This part holds 81 cryogenic vials upright in a box and guides and holds its lid. Zero height is the seat on the base; distances are from the centre.

Vials: 9 x 9 at 14 mm pitch, body 12.5, cap to 13.5, 41 to 49 tall, standing at -14. Leave 6 mm showing.

Base (polycarbonate): eight rib tops at 0, ±35 along each wall, reaching in to 62.5. Walls at 64.2, opening to 64.5 at the rim, height 10.5. Side-wall hooks at ±49, 8 long, crest at 63.36 from 2.1 to 2.5, backs falling outward 5 in 6.

Lid: inner walls 64.5 at height 10.5, leaning in 1.5°; rear corners cut 4.6 at 45°. Front and rear recesses at ±39.5, 13.5 long, deepest at 64.59, height 17.3. Ribs end at 19.7.

Loads: 25 N up, a 30 N finger down. Range -196 to 121 °C. Colour identifies the box. 100,000 yearly.

Base and grid must shrink alike down to -196 °C, so this is polycarbonate too, injection moulded with colour in the resin.

The deck's top is at 19.5, which leaves 7.5 mm of the shortest vial showing. Holes are 12.8 mm at the throat, with 13.5 mm mouths as a lead-in; that leaves 0.5 mm of land. Ribs 1.1 mm thick and 2.6 mm deep run between the rows and stiffen the 1.5 mm deck against a finger.

The skirt is 1.2 mm thick at its edge, so it can spring past the hooks. Its windows are 9.5 mm long, and their sills slope like the hooks' backs, with 0.1 mm of play. A 25 N pull near an edge or corner still frees it there.

Four beads reach 64.74, so they press 0.15 mm into the lid's recesses and take up moulding scatter. The mould parts at their crest. Rear corners are cut to pass the lid one way only.

CAD program (CadQuery, mm):

```python
"""Grid."""

import cadquery as cq
from math import radians, sqrt, tan

SIZE = 132
SEAM = 26  # where the lid stands on the base
KEY = 5.5  # the two cut corners at the rear
WALL = 1.5
DRAFT, FIT_DRAFT = 1.5, 0.5  # walls and holes; ribs and the grid's skirt
CORNER_R, EDGE_R, INNER_R, ROOT_R = 2.2, 0.8, 0.6, 0.3
PLACES, PITCH = 9, 14
HOOK_AT, HOOK_L = 3.5 * PITCH, 8  # hooks that keep the grid in, near the corners, where the walls don't bow
HOOK_CATCH, HOOK_BACK = 0.6, 0.5  # depth and rise of the sloping back, over which the grid pulls out by hand for cleaning
DECK, GRID_H = 35, 19.5  # top of the deck over the bench; depth of the skirt
SEAT = DECK - GRID_H
GRID_INSET, GRID_R = 1.9, 1.2  # skirt from the outside of the box, at the beads; its corners
DECK_T, SKIRT_T = 1.5, 1.2  # the skirt at its edge
WEB_T, WEB_H = 1.1, 2.6  # ribs under the deck, at their root
HOLE_D, MOUTH_D, MOUTH_H = 12.8, 13.5, 0.8  # cryovial hole
WINDOW_Z, WINDOW_H, WINDOW_L = 1.5, 3.5, HOOK_L + 1.5  # windows in the skirt, for the hooks
BEAD_L, BEAD_UNDER, BEAD_LAND, BEAD_LEAD = 12, 0.7, 0.4, 1.2  # beads that click into the lid's recesses
BEAD_PRESET = 0.15  # they keep the closed lid's walls bent so far, which takes up the scatter of moulding
RECESS_AT = 39.5
RECESS_Z = 6
RECESS_DEPTH, RECESS_RAMP = 0.25, 0.8  # the ramp holds the lid on, and strips off the core
HALF = SIZE / 2
SKIRT = HALF - GRID_INSET
WAIST = SEAM + RECESS_Z + RECESS_RAMP - SEAT  # the grid is widest, and parted, at the crest of its beads
ENDS, FLANKS = (0, 180), (90, 270)  # rear and front walls; left and right walls


def lean(height, draft=DRAFT):
    return height * tan(radians(draft))


def wall_at(rise):
    """The inner face of a wall of base or lid, so far from the seam."""
    return HALF - WALL - lean(rise)


def skirt_at(z):
    """The outer face of the grid's skirt, so far above its edge."""
    return SKIRT - lean(abs(z - WAIST), FIT_DRAFT)


def keyed_block(z0, z1, inset=0, draft=DRAFT, corner=CORNER_R, edge=EDGE_R):
    """The box's plan at z0, set in by inset and drafted toward z1, with its corners and far edges rounded."""
    half, cut = HALF - inset, KEY - inset * (2 - sqrt(2))
    return (
        cq.Workplane("XY", origin=(0, 0, z0))
        .polyline([(-half, -half), (half, -half), (half, half - cut), (half - cut, half), (cut - half, half), (-half, half - cut)])
        .close()
        .extrude(z1 - z0, taper=draft)
        .edges(">>Z[1]")
        .fillet(corner)
        .faces(">Z" if z1 > z0 else "<Z")
        .edges()
        .fillet(edge)
    )


def on_walls(along, walls=ENDS + FLANKS):
    """Two places on each wall, with x along the wall and y outward."""
    return [cq.Location((0, 0, 0), (0, 0, 1), wall) * cq.Location((x, 0, 0)) for wall in walls for x in (-along, along)]


def wall_bars(profile, length, along, walls):
    """Two bars on each of the walls, of a profile given outward and up."""
    bar = cq.Workplane("YZ").polyline(profile).close().extrude(length / 2, both=True).val()
    return cq.Workplane("XY").pushPoints(on_walls(along, walls)).eachpoint(lambda place: bar.moved(place))


def windows():
    """Through the skirt's flanks; the sill slopes like the hook's back."""
    face, top, inside, outside = skirt_at(WINDOW_Z), WINDOW_Z + WINDOW_H, -WALL, SKIRT_T / 4
    sill = [(face + out, WINDOW_Z - out * HOOK_BACK / HOOK_CATCH) for out in (inside, outside)]
    return wall_bars([*sill, *((face + out, top + lean(out)) for out in (outside, inside))], WINDOW_L, HOOK_AT, FLANKS)


def beads():
    """On the skirt's ends: an underside, a land and a lead-in."""
    root, crest, land = skirt_at(0), wall_at(RECESS_Z) + RECESS_DEPTH + BEAD_PRESET, WAIST + BEAD_LAND
    return wall_bars([(root, WAIST - BEAD_UNDER), (crest, WAIST), (crest, land), (root, land + BEAD_LEAD)], BEAD_L, RECESS_AT, ENDS)


def skirt_room(top):
    """The inside of the grid's skirt, from its edge up to top."""
    return keyed_block(0, top, HALF - skirt_at(0) + SKIRT_T, FIT_DRAFT, corner=INNER_R, edge=ROOT_R)


def at_places(shape):
    """The shape at each place of the grid."""
    return cq.Workplane("XY").rarray(PITCH, PITCH, PLACES, PLACES).eachpoint(lambda place: shape.moved(place))


def cells():
    """The room between the grid's ribs: one drafted pocket with round corners under each hole."""
    under = GRID_H - DECK_T
    cell = (
        cq.Workplane("XY", origin=(0, 0, under))
        .placeSketch(cq.Sketch().rect(PITCH - WEB_T, PITCH - WEB_T).vertices().fillet(INNER_R))
        .extrude(-2 * WEB_H, taper=-FIT_DRAFT)
        .faces(">Z")
        .edges()
        .fillet(ROOT_R)
    )
    return skirt_room(GRID_H).intersect(at_places(cell.val()))


def vial_hole():
    """A mouth that leads the vial to the throat, and draft from there down."""
    r, throat = HOLE_D / 2, GRID_H - MOUTH_H
    return (
        cq.Workplane("XZ")
        .polyline([(0, throat - DECK_T), (r + lean(DECK_T), throat - DECK_T), (r, throat), (MOUTH_D / 2, GRID_H), (0, GRID_H)])
        .close()
        .revolve(360, (0, 0, 0), (0, 1, 0))
    )


result = (
    keyed_block(WAIST, GRID_H, GRID_INSET, FIT_DRAFT, corner=GRID_R, edge=INNER_R)
    .union(keyed_block(WAIST, 0, GRID_INSET, FIT_DRAFT, corner=GRID_R, edge=ROOT_R))
    .union(beads())
    .cut(skirt_room(GRID_H - DECK_T - WEB_H))
    .cut(windows())
    .cut(cells())
    .cut(at_places(vial_hole().val()))
)
```
